Background: in a self-driven cutting carriage this gear takes the drive from the reducer to the wheel axle, and slides out of mesh so that the machine can be pushed by hand. Positions run along the axle from the gear's stop, a clip 18.5 mm across.
- Mates with a 22-tooth pinion, module 1, 20 degrees, at 33 mm centres; its teeth span −0.5 to 8.5 mm. Ratio 2 to 1.
- Slides 10 mm on a 12 mm axle with a 4 mm feather key to DIN 6885.
- A 6 mm finger pushes on the stop-side face, from 10.25 mm off the axis outward.
- A coil spring, 22.4 mm outside with 1.4 mm wire, bears at 18 mm with 11 to 21 N. Gear and spring must be handled as one unit.
- Torque up to 0.85 N m, slow, greased. 3,000 a year.

A ratio of 2 to 1 at 33 mm centres fixes 44 teeth of module 1. The toothed rim is 8 mm wide, so a 10 mm shift carries it 1.5 mm past the pinion's end. The tooth force is 0.85 N m / 22 mm = 39 N, about 12 MPa at the root, so C45 needs no hardening for strength.

A thin disc would tilt on the axle when the finger pushes on one side. I give the gear a 24 mm hub, which makes the bore 20.5 mm long and also brings the spring's seat to 18 mm.

Beyond that seat a 2.5 mm spigot, 20.0 mm across, is 0.4 mm larger than the spring's nominal inside. The end coil grips it, so that the two go into the housing together. The 0.03 mm of a common press fit would be too little for that: the inside of such a coiled spring varies by about 0.3 mm either way, from 19.3 to 19.9 mm, and nearly half of the springs would sit loose. A spigot of 20.0 mm grips them all by 0.1 to 0.7 mm, and its chamfer, 19.0 mm across at the end, leads even the tightest on.

The blank is turned, the keyway broached through its full length, and the teeth hobbed from the finished bore so that they run true to it.

The model, in build123d:

```python
"""Sliding gear."""

import math
from dataclasses import dataclass
from build123d import *

Z = Vector(0, 0, 1)
SIDES = (-1, 1)
COIL_GRIP = 0.4  # of a spigot over a coiled spring's nominal inside, which varies by 0.3 either way


def sin(degrees):
    return math.sin(math.radians(degrees))


def cos(degrees):
    return math.cos(math.radians(degrees))


def tan(degrees):
    return math.tan(math.radians(degrees))


def polar(radius, degrees, z=0):
    return Vector(radius * cos(degrees), radius * sin(degrees), z)


@dataclass(frozen=True)
class Round:
    """A turned shape about z: corners (diameter, z) from the bottom up; a third number is the radius of the arc that ends there."""

    outside: tuple
    inside: tuple = ()


def plain(d, z0, z1, chamfer=0.5):
    """The corners of one diameter with both ends chamfered."""
    return ((d - 2 * chamfer, z0), (d, z0 + chamfer), (d, z1 - chamfer), (d - 2 * chamfer, z1))


def bore(d, z0, z1):
    return ((d, z0), (d, z1))


AXLE_D = 12
FEATHER_KEY = (4, 28)
KEY_WAY = {3: 1.4, 4: 1.8}
SPUR_M = 1
GEAR_TEETH = 44
SPUR_BACKLASH = 0.1
GEAR_W = 8
GEAR_SEAT = 18
GEAR_HUB = 24
SPRING_SPIGOT = 2.5
GEAR_SPRING = (1.4, 22.4, 4, 34, 24)  # wire, outside, coils, free, fitted
GEAR_L, SPRING_GRIP = GEAR_SEAT + SPRING_SPIGOT, GEAR_SPRING[1] - 2 * GEAR_SPRING[0] + COIL_GRIP  # the spigot grips the spring's end coil, so that gear and spring are handled as one
GEAR = Round((*plain(SPUR_M * (GEAR_TEETH + 2), 0, GEAR_W, 0.8), (GEAR_HUB, GEAR_W), (GEAR_HUB, GEAR_SEAT), (SPRING_GRIP, GEAR_SEAT), *plain(SPRING_GRIP, GEAR_SEAT, GEAR_L)[2:]), bore(AXLE_D, 0, GEAR_L))


def polygon(plane, corners, radius=0):
    with BuildSketch(plane) as sketch:
        with BuildLine():
            Polyline(*corners, close=True)
        make_face()
        if radius:
            fillet(sketch.vertices(), radius)
    return sketch.sketch


def oblong(plane, x0, x1, y0, y1, radius=0):
    return polygon(plane, ((x0, y0), (x1, y0), (x1, y1), (x0, y1)), radius)


def disc(plane, d):
    with BuildSketch(plane) as sketch:
        Circle(d / 2)
    return sketch.sketch


def level(z):
    return Plane.XY.offset(z)


def lathed(shape, plane=Plane.XY):
    """A turned shape about the plane's z."""
    inside = shape.inside or ((0, shape.outside[0][1]), (0, shape.outside[-1][1]))
    corners = [*shape.outside, *inside[::-1], shape.outside[0]]
    with BuildPart() as solid:
        with BuildSketch(Plane.XZ):
            with BuildLine():
                for (d0, z0, *_), (d1, z1, *radius) in zip(corners, corners[1:]):
                    if radius:
                        RadiusArc((d0 / 2, z0), (d1 / 2, z1), -radius[0])
                    elif math.hypot(d1 - d0, z1 - z0) > 1e-6:
                        Line((d0 / 2, z0), (d1 / 2, z1))
            make_face()
        revolve(axis=Axis.Z)
    return solid.part.moved(plane.location)


def block(x0, x1, y0, y1, z0, z1):
    with BuildPart() as solid:
        extrude(oblong(level(z0), x0, x1, y0, y1), amount=z1 - z0, dir=Z)
    return solid.part


def involute(plane, module, teeth, backlash, shift=0, helix=0):
    """The section of a 20 degree gear, with a gap on x; its tips stand a little over the blank."""
    pressure = math.atan(tan(20) / cos(helix))
    pitch = module * teeth / cos(helix) / 2
    base, root, tip = pitch * math.cos(pressure), pitch + module * (shift - 1.25), pitch + module * (shift + 1.05)
    half_gap = (module * (math.pi / 2 - 2 * shift * tan(20)) + backlash) / cos(helix) / 2 / pitch - math.tan(pressure) + pressure

    def flank(radius, tooth, side):
        roll = math.acos(min(base / radius, 1))
        return polar(radius, 360 * tooth / teeth + side * math.degrees(half_gap + math.tan(roll) - roll))

    start = max(base, root)
    with BuildLine() as tooth:
        for side in SIDES:
            ThreePointArc(flank(start, 0, side), flank((2 * start + tip) / 3, 0, side), flank(tip, 0, side))
            if root < base:
                Line(flank(root, 0, side), flank(base, 0, side))
        Line(flank(root, 0, -1), flank(root, 0, 1))
        Line(flank(tip, 0, 1), flank(tip, 1, -1))
    with BuildSketch(plane) as sketch:
        add(Face(Wire([edge.rotate(Axis.Z, 360 * k / teeth) for k in range(teeth) for edge in tooth.edges()])))
    return sketch.sketch


def hob(z0, z1, module, teeth, backlash, shift=0):
    """Cuts spur teeth into the blank that is being built."""
    with BuildPart() as gaps:
        extrude(disc(level(z0), module * (teeth + 5)), amount=z1 - z0)
        extrude(involute(level(z0), module, teeth, backlash, shift), amount=z1 - z0, dir=Z, mode=Mode.SUBTRACT)
    add(gaps.part, mode=Mode.SUBTRACT)


def keyway(width, d, z0, z1):
    add(block(0, d / 2 + KEY_WAY[width], -width / 2, width / 2, z0, z1), mode=Mode.SUBTRACT)


with BuildPart() as gear:
    add(lathed(GEAR))
    hob(0, GEAR_W, SPUR_M, GEAR_TEETH, SPUR_BACKLASH)
    keyway(FEATHER_KEY[0], AXLE_D, 0, GEAR_L)

result = gear.part
```
